This piece fills the visible opening round a small camera lens and carries the cover glass. Measure from the ledge it sits on, along the lens axis, with + toward the front.

- Housing: bore 21.7 mm at the ledge, narrowing to 21.4 mm at -8.4; in front of the ledge a recess 24.4 mm across, up to a rim at +2.1.
- Cover glass 24.2 x 0.5 mm on a foam ring 0.5 mm thick, 20.1 mm inside. The glass must not stand above the rim.
- Lens: nose 4 mm across, ending at -2.3; its glass is 3.2 mm across there, with its tip at -1.7; behind it a shoulder 6.8 mm across at -3.3.
- The camera is mounted on another piece, so the lens may sit some 0.3 mm off centre.
- View to keep free: 120°.
- Two screw heads behind it, up to -7.7, must be hidden but reachable for repair.
- Indoor use, no load beyond handling; 40,000 a year.

The bezel is seen through the glass, hides two screws and must stay out of the picture. Moulded ABS gives the stepped, fluted face in one shot.

A 1 mm flange, 24.2 mm across, sits on the ledge. With foam and glass on it, the outer face comes to +2.0, just under the rim. A 21.5 mm spigot centres it in the bore. It is held by peelable adhesive, so the screws can be reached again.

The lens hole is 4.7 mm, which leaves 0.35 mm round the nose for the 0.3 mm offset. The back ends at -3.05, 0.25 mm in front of the shoulder.

From the lens, the face opens as a dish 12.8 mm across and then a cone from 14.3 to 20 mm. A 60° ray from the edge of the lens's glass passes the dish's rim at 5.9 mm from the axis, and at 6.2 mm with the lens 0.3 mm off centre, both inside the rim's 6.4 mm radius. A dish 11.5 mm across would cut up to 0.5 mm into the 120° view. The full view still needs a test. Sixty shallow radial flutes mark the cone.

The part in CadQuery (millimetres):

```python
"""Lens bezel."""

import cadquery as cq

LENS_FRONT = 27.5
WINDOW_D, WINDOW_T = 24.2, 0.5
BEZEL_RIB_R = (7.15, 10)
BEZEL_RIBS = 60
BEZEL_DISH_R = 6.4  # clears the 120 degree view, with the lens 0.3 off centre
LENS_D = 4
CAMERA_FRONT = -23.7
GASKET_T = 0.5
BEZEL_FACE = LENS_FRONT - 0.1 - WINDOW_T - GASKET_T
BEZEL_SEAT, BEZEL_BORE = BEZEL_FACE - 1, 21.6
BEZEL_FLOOR = -CAMERA_FRONT - 0.35 - BEZEL_SEAT
BEZEL_HOLE = LENS_D + 0.7  # takes up the scatter between the camera on its frame and the bezel in its shell
BEZEL_BACK = BEZEL_FLOOR - 1  # clear of the lens barrel's shoulder


def make_lens_bezel():
    """Drawn from its seat in the head shell, looking along z."""
    face, (low, high), floor = BEZEL_FACE - BEZEL_SEAT, BEZEL_RIB_R, BEZEL_FLOOR
    step, spigot = face - 0.8, BEZEL_BORE / 2 - 0.05
    bezel = (
        cq.Workplane("XZ")
        .polyline([
            (WINDOW_D / 2, 0),
            (WINDOW_D / 2 - 0.02, face),
            (high, face),
            (low, step),
            (BEZEL_DISH_R, step),
            (BEZEL_DISH_R - 0.7, floor + 0.3),
            (BEZEL_HOLE / 2 + 0.05, floor),
            (BEZEL_HOLE / 2, BEZEL_BACK),
            (BEZEL_DISH_R + 0.2, floor - 0.9),
            (BEZEL_DISH_R + 1, step - 1.3),
            (spigot - 0.05, step - 1.3),
            (spigot, 0),
        ])
        .close()
        .revolve(360, (0, 0, 0), (0, 1, 0))
        .edges("%CIRCLE")
        .filter(lambda e: abs(e.radius() - (spigot - 0.05)) < 0.001)
        .fillet(0.3)
    )
    sections = [
        cq.Wire.makePolygon(
            [(r, -0.3 * r / high, z + 0.02), (r, 0, z - 0.18), (r, 0.3 * r / high, z + 0.02)],
            close=True,
        )
        for r, z in ((low + 0.1, step + 0.03), (high - 0.05, face - 0.01))
    ]
    flute = cq.Solid.makeLoft(sections, True)
    flutes = (
        cq.Workplane("XY")
        .polarArray(0, 0, 360, BEZEL_RIBS)
        .eachpoint(lambda loc: flute.moved(loc))
    )
    return bezel.cut(flutes)


result = make_lens_bezel()
```
